- Job: take the tether's strain line at the stern of an underwater vehicle, and hold the clamp that grips the tether's thin tail.
- Datum: centreline and mid-length, x to port, y aft; heights from the deck's underside.
- Deck: 12 mm plastic, with M6 screws from above at (±18, 178) and (±18, 200). Its stern notch starts at y = 214 and is about 90 wide.
- Eye bolt: M8 at (0, 238), upright in the notch, flange 20 across, ring centre 18 above the deck's underside. It pulls 600 N, up and aft at 45°.
- Tail: 8 mm thick, rising upright at (-33, 240) between two blocks, together 18 thick in x, 36 wide in y and 20 high. Their middle is 23 below the deck, and two M6 bolts pass through them 22 apart in y.
- Sea water, always wet. One per vehicle, 30 a year.

Eye and clamp belong on one piece, so the slack between strain line and tail stays as it was set. I cut it by laser from 5 mm 316 sheet and bend it once; that needs no tool of its own. Open faces of 316 stand sea water well, but it can pit where the deck, the clamp, and the eye's flange and nut cover it. So rinse it with fresh water after each dive, and take it off once a year to look at those faces.

A 60 mm wide foot lies under the deck and spreads four M6 screws. An upward pull presses it against the deck instead of hanging on the screws alone. In the notch it narrows to a 28 mm neck with the M8 thread for the eye; a nut below locks the bolt.

The ring's centre is 20.5 mm above the plate's middle, so the aft pull of 424 N gives 8.7 N m. Across the eye's hole that is 8,700 / (20 × 25 / 6) = 104 MPa, about half the yield of 316.

The clamp needs an upright face at x = -24. A 36 mm wide tab is bent down from the neck to give it, with an inside radius of 5 mm and two 6.6 mm holes.

The model, in FreeCAD:

```python
"""Tow plate. Carries the eye, and on a tab that is bent down from its neck the tether's grip.
z = 0 is the plate's underside, 5 mm below the deck's underside; x and y are the vehicle's."""

import math

import FreeCAD as App
import Part
from FreeCAD import Vector

TOW_T, TOW_BOLTS, TOW_EYE_Y, TOW_NECK, TOW_END = 5, [(x, y) for y in (178, 200) for x in (-18, 18)], 238, 14, 258
GRIP = (20, 36, 9)
GRIP_BOLTS = 22
GRIP_DROP = 18
NOTCH_Y = 214
CLEAR = {2: 2.4, 3: 3.4, 4: 4.5, 5: 5.5, 6: 6.6, 8: 9}


def rounded(points, radius=0):
    """A polygon with round corners: (x, y), or (x, y, its own radius)."""
    corners = []
    for before, point, after in zip(points[-1:] + points[:-1], points, points[1:] + points[:1]):
        here = Vector(point[0], point[1], 0)
        r = point[2] if len(point) > 2 else radius
        if not r:
            corners.append([here])
            continue
        u = (Vector(before[0], before[1], 0) - here).normalize()
        v = (Vector(after[0], after[1], 0) - here).normalize()
        half = u.getAngle(v) / 2
        length = r / math.tan(half)
        middle = here + (u + v).normalize() * (r / math.sin(half) - r)
        corners.append([here + u * length, middle, here + v * length])
    edges = []
    for before, corner in zip(corners[-1:] + corners[:-1], corners):
        edges.append(Part.LineSegment(before[-1], corner[0]).toShape())
        if len(corner) > 1:
            edges.append(Part.Arc(*corner).toShape())
    return Part.Face(Part.Wire(edges))


TAB_X, TAB_END, GRIP_Y = -TOW_NECK - 2 * TOW_T, -GRIP_DROP - GRIP[0] / 2 - 2, TOW_END - GRIP[1] / 2
GRIP_HOLES = [(0, s * GRIP_BOLTS / 2) for s in (-1, 1)]
TAB_HOLES = [((TAB_X, GRIP_Y + y, -GRIP_DROP), (1, 0, 0)) for _, y in GRIP_HOLES]


def tow_outline():
    half = [(30, 166), (30, NOTCH_Y - 6), (TOW_NECK, NOTCH_Y + 2)]
    return rounded([*half, (TOW_NECK, TOW_END), (-TOW_NECK, TOW_END, 0), *((-x, y) for x, y in reversed(half))], 8)


plate = tow_outline().extrude(Vector(0, 0, TOW_T))

# The tab's section, upright at the end of the neck
tab = rounded([(0, TOW_T), (TAB_X, TOW_T, 2 * TOW_T), (TAB_X, TAB_END), (TAB_X + TOW_T, TAB_END), (TAB_X + TOW_T, 0, TOW_T), (0, 0)])
tab.Placement = App.Placement(Vector(0, TOW_END, 0), App.Rotation(Vector(1, 0, 0), 90))
plate = plate.fuse(tab.extrude(Vector(0, -GRIP[1], 0))).removeSplitter()

holes = [Part.makeCylinder(CLEAR[6] / 2, TOW_T, Vector(x, y, 0)) for x, y in TOW_BOLTS]
holes.append(Part.makeCylinder(4, TOW_T, Vector(0, TOW_EYE_Y, 0)))  # M8; the nut below locks the eye bolt
for at, along in TAB_HOLES:
    holes.append(Part.makeCylinder(CLEAR[6] / 2, TOW_T, Vector(*at), Vector(*along)))

result = plate.cut(holes)
Part.show(result)
```
